A camera of 1.6 kg rides on a U-shaped sheet bracket at the side of a gripper beam. The bracket is open above and below and would lean over when the robot stops hard. Design the panel that closes it at one edge and keeps it square.

From one inner corner of the U, the opening measures 392 mm along the beam and 206 mm out from the beam's flat side. The bracket's bends have an inside radius of 4 mm, and its sheet is 4 mm thick. Allow for about 50 N in any direction. Weight counts, since the robot carries it, and the panel is joined along its edges. The run is 800 a year.

Keeping a frame square takes diagonals, and little else. I cut the panel by laser from 4 mm S235, the same thickness as the bracket, so the two weld evenly.

It measures 391 × 205 mm, which leaves 0.5 mm on each side. A folded bracket of this size can be 0.5 mm too narrow, and a panel with only 0.1 mm on each side would then be 0.3 mm too long to drop in. The weld bridges the gap. The corners are rounded to 4.5 mm and so clear the bracket's 4 mm bends.

Three bays lie side by side, each with a cross of 12 mm webs and four triangular openings. A rim of 15.5 mm stays all round for the weld. When the bracket tries to lean, the webs work in plain tension and compression. A diagonal runs 124 mm along the beam and 186 mm out, so it is 224 mm long. Even if one alone took the whole 50 N along the beam, it would carry 50 × 224 / 124 = 90 N and see 90 / (12 × 4) = 1.9 MPa. The webs could be thinner for strength, but 12 mm survives handling and welding.

The part in build123d (millimetres):

```python
"""Camera floor. x runs along the beam and y toward it.

The U's inner corners lie at (-951, -331) and (-559, -331), and the beam's flat side at y = -125.
"""

import math
from build123d import *

BEAM_SIDE = 250
CAMERA_Y = (-955, -555)
CAMERA_Z = -335
LATTICE = 4
GAP = 0.5  # on each side, as the folded bracket can be 0.5 too narrow; the weld bridges it


def oblong(u0, u1, v0, v1, radius=0):
    return [(u0, v0, radius), (u1, v0, radius), (u1, v1, radius), (u0, v1, radius)]


def outline(corners, inset=0):
    """A face through corners (u, v), (u, v, radius) or (u, v, -chamfer), drawn smaller all round by inset."""
    points = [Vector(c[0], c[1]) for c in corners]
    sense = math.copysign(1, sum(a.cross(b).Z for a, b in zip(points, points[1:] + points[:1])))
    bends = []
    for k, corner in enumerate(corners):
        come, go = (points[k] - points[k - 1]).normalized(), (points[(k + 1) % len(points)] - points[k]).normalized()
        turn = math.atan2(come.cross(go).Z, come.dot(go))
        inward = Vector(-(come + go).Y, (come + go).X).normalized() * sense
        tip, convex = points[k] + inward * (inset / math.cos(turn / 2)), math.copysign(1, turn * sense)
        if len(corner) > 2 and corner[2] < 0:
            bends += [(p, p, p) for p in (tip + come * corner[2], tip - go * corner[2])]
            continue
        radius = max(corner[2] - inset * convex, 1) if len(corner) > 2 and corner[2] else 0
        leg = radius * abs(math.tan(turn / 2))
        bends.append((tip - come * leg, tip + inward * (convex * radius * (1 / math.cos(turn / 2) - 1)), tip + go * leg))
    with BuildLine(mode=Mode.PRIVATE) as rim:
        for k, (start, middle, end) in enumerate(bends):
            if (start - bends[k - 1][2]).length > 1e-4:
                Line(bends[k - 1][2], start)
            if (end - start).length > 1e-4:
                ThreePointArc(start, middle, end)
    return Face(rim.wire())


def braced(u0, u1, v0, v1, web=12):
    """The four openings round a cross of bracing."""
    corners = [(u0, v0), (u1, v0), (u1, v1), (u0, v1)]
    return [outline([(*p, 4 + web / 2) for p in (corners[k - 1], corners[k], ((u0 + u1) / 2, (v0 + v1) / 2))], web / 2) for k in range(4)]


bays = [CAMERA_Y[0] + 14 + k * 124 for k in range(4)]
with BuildPart() as floor:
    with BuildSketch():
        add(outline(oblong(CAMERA_Y[0] + LATTICE, CAMERA_Y[1] - LATTICE, CAMERA_Z + LATTICE, -BEAM_SIDE / 2, 5), GAP))
        for start, end in zip(bays, bays[1:]):
            add(braced(start, end, CAMERA_Z + 14, -BEAM_SIDE / 2 - 10), mode=Mode.SUBTRACT)
    extrude(amount=LATTICE)

result = floor.part
```
